Rain falls through the air slots in a rover's lid. Catch it before it reaches the electronics and send it out at the back, without blocking the air that leaves by the same slots.

x is from the centreline, y rearward from mid-wheelbase, z from the ground.
- Lid sides: inner faces x ±144.
- Rear wall: inner face y 276, 2 mm thick, with two outlets 5 mm high from z 348, at x 14 to 86 on each side.
- Roof slots: 72 x 3 mm, x 61 to 133 on each side, centred on y 258.
- Roof underside: z 370 at y 240, rising to 374 at the wall.

The lid is welded aluminium. The rover works at up to 15° nose up or down and 10° across. One is needed a year.

A single folded strip across the lid is enough: 1.5 mm 5052-H32, laser-cut, bent once, welded to the lid and coated with it. It is 288 mm long, to fill the space between the sides.

Its floor meets the rear wall at z 340, level with the outlets' sills, and rises 4 mm over the 36 mm to its front lip. The lip ends at z 363, 23 mm above the sills. The lid's designer is asked to cut both outlets 8 mm lower than the brief has them, from z 340 to 345.

Nose down at 15°, the outlets' outer edge gains 38 x sin 15° = 9.8 mm on the lip, which has 23 x cos 15° = 22.2 mm in hand. Water still leaves at the back. At 10° across, it stands 58 x tan 10° = 10 mm deeper in the low corner, also under the lip. More than about 21° across, or about 12° with the nose 15° down, would spill water inside.

The rover can meet both leans at once at work, and that sets the depth: water then stands 38 x tan 15° + 58 x tan 10° = 20.4 mm above the sills, 2.6 mm under the lip's end. With the sills at z 348 the lip would stand only 15 mm above them, and the water 5.4 mm over it. Raising the lip by 8 mm instead would close the air gap above it.

Air passes over the lip through a 7 mm gap, about 2,000 mm² against 430 mm² of slots.

The model, in OpenSCAD:

```openscad
// Lid gutter. Catches what falls through the air slots and leads it out at the back; air passes over its lip.

$fn = 96;

LID_T = 2;
LID_HALF = 146;
LID_REAR = 278;
GUTTER_T = 1.5;
GUTTER_BEND = 2;
GUTTER_LINE = [[LID_REAR - LID_T, 340], [240, 344], [240, 363]];  // starts level with the outlets' sills

function polar(radius, angle) = radius * [cos(angle), sin(angle)];

function arc(centre, radius, start, end, steps = $fn / 4) =
    [for (i = [0:steps]) centre + polar(radius, start + (end - start) * i / steps)];

// The section of a sheet with a sloping floor, one bend and an upright lip. The metal lies left of the line.
module folded(line, thickness, radius) {
    floor_run = line[0] - line[1];
    slope = atan2(-floor_run[1], floor_run[0]);
    under = 270 - slope;  // direction square to the floor, into the metal
    centre = line[1] + [radius, radius / cos(slope) - radius * tan(slope)];

    polygon(concat(
        [line[0]],
        arc(centre, radius, under, 180),
        [line[2], line[2] - [thickness, 0]],
        arc(centre, radius + thickness, 180, under),
        [line[0] + polar(thickness, under)]
    ));
}

// Extrudes a section drawn in y and z.
module along_x(start, end) {
    translate([start, 0, 0])
        rotate([90, 0, 90])
            linear_extrude(height = end - start)
                children();
}

along_x(LID_T - LID_HALF, LID_HALF - LID_T)
    folded(GUTTER_LINE, GUTTER_T, GUTTER_BEND);
```
